Joins a crawler's small wheel to its axle, so that the wheel comes off with one screw. Datum: the axle's end face, inboard positive.

- Axle: 11.96 mm under the hub, with an M6 thread in its end. A 4 x 24 mm cross pin at 17.5 takes the drive.
- Seal boss of the housing: stands still, face at 21.
- Rim: bore 20 mm, web from 2 to 7, six 3.4 mm holes on a 37 mm circle for M3 x 12 screws from outside. Its hollow behind the web is 50 mm wide.
- The rim's outer face is at -8. The M6 screw's head (3.3) and washer (1.6) stay behind it.
- 10.5 N m peak torque in both directions; 110 N of wheel load.
- Used in grit and sewage; 400 a year.

The wheel has to slip on, find its drive and lock with a single screw. So the hub is a cap: a 12 mm bore that ends in a 3 mm wall on the axle's end. The M6 screw pulls that wall against the axle, and with washer and head the stack ends at -7.9, just behind the rim's face.

At the other end a slot 4.1 mm wide and 5 deep drops over the cross pin. At the peak the pin passes 10.5 / 0.012 = 875 N at the axle's surface. The 26 mm boss around the slot covers the 24 mm pin, and its end stays 1 mm off the still seal boss.

A 19.96 mm spigot centres the rim. The 47 mm flange behind it is 8 mm thick, so the M3 screws get 7 mm of thread.

It is turned from 6061-T6 bar, then slotted, drilled and tapped, and clear anodised.

CAD program (build123d, mm):

```python
"""Short hub. z = 0 is the rim's outer face and z points outboard; the axle's end face lies at z = -8."""

import math
from build123d import *

CROSS_PIN_Y = 79.5
HUB_Y = 77
AXLE_END = 97
SMALL = dict(d=102, w=36, y=105, face=72, barrel=65, hollow=50, circle=57.5, screws=8, lugs=20, tread=4.5)
DISH = 10
WEB = 5
HUB_CIRCLE, HUB_SCREWS, HUB_NOSE, HUB_FLANGE = 37, 6, 5, 8
CLEAR = {2: 2.4, 2.5: 2.9, 3: 3.4, 4: 4.5, 5: 5.5, 6: 6.6}
X, Y, Z = "XYZ"


def across(axis, at):
    """The sketch plane square to an axis. Its coordinates are y, z for X; x, z for Y; x, y for Z."""
    return {X: Plane.YZ.offset(at), Y: Plane.XZ.offset(-at), Z: Plane.XY.offset(at)}[axis]


def outline(*corners):
    """A closed wire through corners (u, v) or (u, v, radius)."""
    points, runs = [Vector(c[0], c[1]) for c in corners], []
    for k, corner in enumerate(corners):
        here, radius = points[k], corner[2] if len(corner) > 2 else 0
        back, on = (points[k - 1] - here).normalized(), (points[(k + 1) % len(points)] - here).normalized()
        half = math.acos(max(-1, min(1, back.dot(on)))) / 2
        if radius:
            middle = here + (back + on).normalized() * (radius / math.sin(half) - radius)
            runs.append([here + back * (radius / math.tan(half)), middle, here + on * (radius / math.tan(half))])
        else:
            runs.append([here])
    edges = []
    for run, following in zip(runs, runs[1:] + runs[:1]):
        if len(run) == 3:
            edges.append(Edge.make_three_point_arc(*run))
        if (run[-1] - following[0]).length > 1e-6:
            edges.append(Edge.make_line(run[-1], following[0]))
    return Wire(edges)


def shape(*corners):
    return Face(outline(*corners))


def rect(u0, u1, v0, v1, radius=0):
    return shape((u0, v0, radius), (u1, v0, radius), (u1, v1, radius), (u0, v1, radius))


def disc(d, at=(0, 0)):
    return Face(Wire.make_circle(d / 2, Plane(origin=(*at, 0))))


def circle_of(d, count, start=0, at=(0, 0)):
    turns = [math.radians(start + 360 * k / count) for k in range(count)]
    return [(at[0] + d / 2 * math.cos(a), at[1] + d / 2 * math.sin(a)) for a in turns]


def pad(axis, start, end, *sketches, mode=Mode.ADD):
    """Extrudes sketches along an axis from start to end."""
    way = Vector(*(int(axis == a) for a in "XYZ")) * (1 if end > start else -1)
    return extrude([across(axis, start) * sketch for sketch in sketches], abs(end - start), dir=way, mode=mode)


def pocket(axis, start, end, *sketches):
    pad(axis, start, end, *sketches, mode=Mode.SUBTRACT)


def holes(axis, start, end, d, spots=((0, 0),)):
    pocket(axis, start, end, *(disc(d, spot) for spot in spots))


def turned(*steps, mode=Mode.ADD):
    """Revolves a half section of (diameter, z) about z."""
    revolve(Plane.XZ * shape(*((d / 2, *rest) for d, *rest in steps)), Axis.Z, mode=mode)


size = SMALL

back, seat, bottom = HUB_Y - size["y"], -DISH - WEB, AXLE_END - size["y"]
with BuildPart() as part:
    turned((CLEAR[6], -HUB_NOSE), (18.4, -HUB_NOSE), (19.96, -HUB_NOSE - 0.8), (19.96, seat), (46, seat), (47, seat - 0.5), (47, seat - HUB_FLANGE),
           (26, seat - HUB_FLANGE), (26, back + 0.5), (25, back), (13, back), (12, back + 0.5), (12, bottom), (CLEAR[6], bottom))
    holes(Z, seat, seat - HUB_FLANGE, 3, circle_of(HUB_CIRCLE, HUB_SCREWS))
    pocket(Z, back, CROSS_PIN_Y + 2.5 - size["y"], rect(-14, 14, -2.05, 2.05))

result = part.part
```
